The hatch in our robot's deck needs a cover that people may lean on: 500 N from a hand, anywhere. 60 a year.

Lengths are from the robot's middle, positive toward the tail. The deck is level behind −20 mm and rolls down ahead of that on a 580 mm radius. The opening's outline is 454 mm wide and runs from −374 to +150. Its front edge is an arc of 400 mm radius, its front corners 150 and its rear corners 45. A ledge runs round it, 6.8 mm below the deck, and reaches 28 mm in from that outline, with a 5 mm sponge seal that wants squeezing to 3.5. The wall down to the ledge starts 5 mm outside the outline and falls at 30° to the deck, so the ledge's flat begins 6.8 mm inside the outline.

Eight M4 threads wait in the ledge, in rivet nuts whose heads stand 3.5 mm above it: at ±215 across, −5 and +100 along; and at ±55 and ±165 across, +138 along. Two hooked ribs, bonded underneath at ±100, hold the nose down. The cover must look like part of the painted deck, with no sharp edge.

The cover is curved one way only, so sheet metal does it without a tool: I laser-cut 5052-H32 aluminium, roll the front to the deck's radius and paint it.

Between the ribs the sheet spans 200 mm. A hand's 500 N, carried by a 200 mm wide band, gives 25 N m on 300 mm³, or 83 MPa, well under the alloy's yield of about 190 at 3 mm.

The nuts' heads set the seal's squeeze, and the thickness sets how flush the cover lies. The top lies 0.3 mm below the deck, so that its edge can't catch a sleeve; 3 mm further down, the underside rests on the nuts' heads, 3.5 mm above the ledge, as the sponge wants.

The outline is 1.5 mm smaller than the opening's all round. But the wall slopes: at the cover's underside, 3.3 mm down, it stands 0.7 mm inside the opening's outline and leaves a gap of 0.8 mm. Frost needs more, since the plastic deck then shrinks round the cover, by about 0.071 mm per metre and degree more than aluminium. At the nose, 470 mm from the screws' middle, that is 1.0 mm at 30 degrees below the workshop. The square lower edge drawn here would touch; broken by 0.5 mm, it has 1.3 mm. Eight 4.5 mm holes match the threads. The cut edges are broken by 0.5 mm on both faces before painting.

The model, in FreeCAD:

```python
"""Deck lid. The origin lies on the floor under the robot's middle; +Y points to the tail."""

import math

import FreeCAD as App
import Part
from FreeCAD import Vector

SIDES = (1, -1)
DECK_Z = 837
DECK_BREAK_Y = -20
DECK_R = 580
HATCH_HALF, HATCH_NOSE_Y, HATCH_TAIL_Y = 227, -374, 150
HATCH_BOW_R, HATCH_FRONT_R, HATCH_BACK_R = 400, 150, 45
LID_T, LID_GAP, LID_DROP = 3, 1.5, 0.3
LID_SCREW_INSET = 12
LID_SCREWS = [(side * (HATCH_HALF - LID_SCREW_INSET), y) for side in SIDES for y in (-5, 100)] + [(side * x, HATCH_TAIL_Y - LID_SCREW_INSET) for side in SIDES for x in (55, 165)]
CLEARANCE = {3: 3.4, 4: 4.5, 5: 5.5, 6: 6.6, 8: 9, 10: 10.5}

AXIS_Z = DECK_Z - DECK_R  # axis of the deck's curved front


def arc_points(x, y, radius, start, end, steps=32):
    """Plan points along an arc, angles in radians."""
    angles = [start + (end - start) * i / steps for i in range(steps + 1)]
    return [(x + radius * math.cos(a), y + radius * math.sin(a)) for a in angles]


def front_outline(inset):
    """The hatch outline ahead of the deck break, closed a little behind it."""
    half = HATCH_HALF - inset
    bow_r = HATCH_BOW_R - inset
    front_r = HATCH_FRONT_R - inset
    bow_y = HATCH_NOSE_Y + HATCH_BOW_R
    x = half - front_r
    y = bow_y - math.sqrt((bow_r - front_r) ** 2 - x ** 2)
    touch = math.atan2(y - bow_y, x)
    back_y = DECK_BREAK_Y + 20
    return [
        arc_points(-x, y, front_r, -math.pi, -math.pi - touch),
        arc_points(0, bow_y, bow_r, -math.pi - touch, touch),
        arc_points(x, y, front_r, touch, 0),
        [(half, y), (half, back_y)],
        [(half, back_y), (-half, back_y)],
        [(-half, back_y), (-half, y)],
    ]


def front_sheet(inset, depth, thickness):
    """The curved part of the sheet; its rim stands square to the deck."""
    radius = DECK_R - depth

    def on_normal(x, y, height):
        """Where the deck's normal at a plan point reaches a height above the axis."""
        dy = y - DECK_BREAK_Y
        return Vector(x, DECK_BREAK_Y + height * dy / math.sqrt(radius ** 2 - dy ** 2), AXIS_Z + height)

    # body bounded by the normals along the outline
    faces, low_edges, high_edges = [], [], []
    for points in front_outline(inset):
        low = [on_normal(x, y, 400) for x, y in points]
        high = [on_normal(x, y, 600) for x, y in points]
        if len(points) == 2:
            low_edge = Part.LineSegment(low[0], low[1]).toShape()
            high_edge = Part.LineSegment(high[0], high[1]).toShape()
            faces.append(Part.Face(Part.makePolygon([low[0], low[1], high[1], high[0], low[0]])))
        else:
            parameters = [float(i) for i in range(len(points))]
            low_curve, high_curve = Part.BSplineCurve(), Part.BSplineCurve()
            low_curve.interpolate(Points=low, Parameters=parameters)
            high_curve.interpolate(Points=high, Parameters=parameters)
            low_edge, high_edge = low_curve.toShape(), high_curve.toShape()
            faces.append(Part.makeRuledSurface(low_edge, high_edge))
        low_edges.append(low_edge)
        high_edges.append(high_edge)
    faces.append(Part.Face(Part.Wire(low_edges)))
    faces.append(Part.Face(Part.Wire(high_edges)))
    body = Part.Solid(Part.Shell(faces))

    # curved plate, wider and longer than the lid
    def at(r, degrees):
        a = math.radians(degrees)
        return Vector(-300, DECK_BREAK_Y - r * math.sin(a), AXIS_Z + r * math.cos(a))

    inner = radius - thickness
    profile = Part.Wire([
        Part.Arc(at(radius, 0), at(radius, 22), at(radius, 44)).toShape(),
        Part.LineSegment(at(radius, 44), at(inner, 44)).toShape(),
        Part.Arc(at(inner, 44), at(inner, 22), at(inner, 0)).toShape(),
        Part.LineSegment(at(inner, 0), at(radius, 0)).toShape(),
    ])
    plate = Part.Face(profile).extrude(Vector(600, 0, 0))
    return plate.common(body)


def back_sheet(inset, depth, thickness):
    """The flat part of the sheet, behind the deck break."""
    half = HATCH_HALF - inset
    tail = HATCH_TAIL_Y - inset
    r = HATCH_BACK_R - inset
    bulge = r * (1 - math.sqrt(0.5))
    z = DECK_Z - depth - thickness
    a = Vector(-half, DECK_BREAK_Y, z)
    b = Vector(half, DECK_BREAK_Y, z)
    c = Vector(half, tail - r, z)
    d = Vector(half - r, tail, z)
    e = Vector(-half + r, tail, z)
    f = Vector(-half, tail - r, z)
    profile = Part.Wire([
        Part.LineSegment(a, b).toShape(),
        Part.LineSegment(b, c).toShape(),
        Part.Arc(c, Vector(half - bulge, tail - bulge, z), d).toShape(),
        Part.LineSegment(d, e).toShape(),
        Part.Arc(e, Vector(-half + bulge, tail - bulge, z), f).toShape(),
        Part.LineSegment(f, a).toShape(),
    ])
    return Part.Face(profile).extrude(Vector(0, 0, thickness))


def deck_sheet(inset, depth, thickness):
    """A sheet that follows the deck, so far under it."""
    return front_sheet(inset, depth, thickness).fuse(back_sheet(inset, depth, thickness))


lid = deck_sheet(LID_GAP, LID_DROP, LID_T)
holes = [Part.makeCylinder(CLEARANCE[4] / 2, 20, Vector(x, y, DECK_Z - 10)) for x, y in LID_SCREWS]
lid = lid.cut(Part.makeCompound(holes))

result = lid
Part.show(result)
```
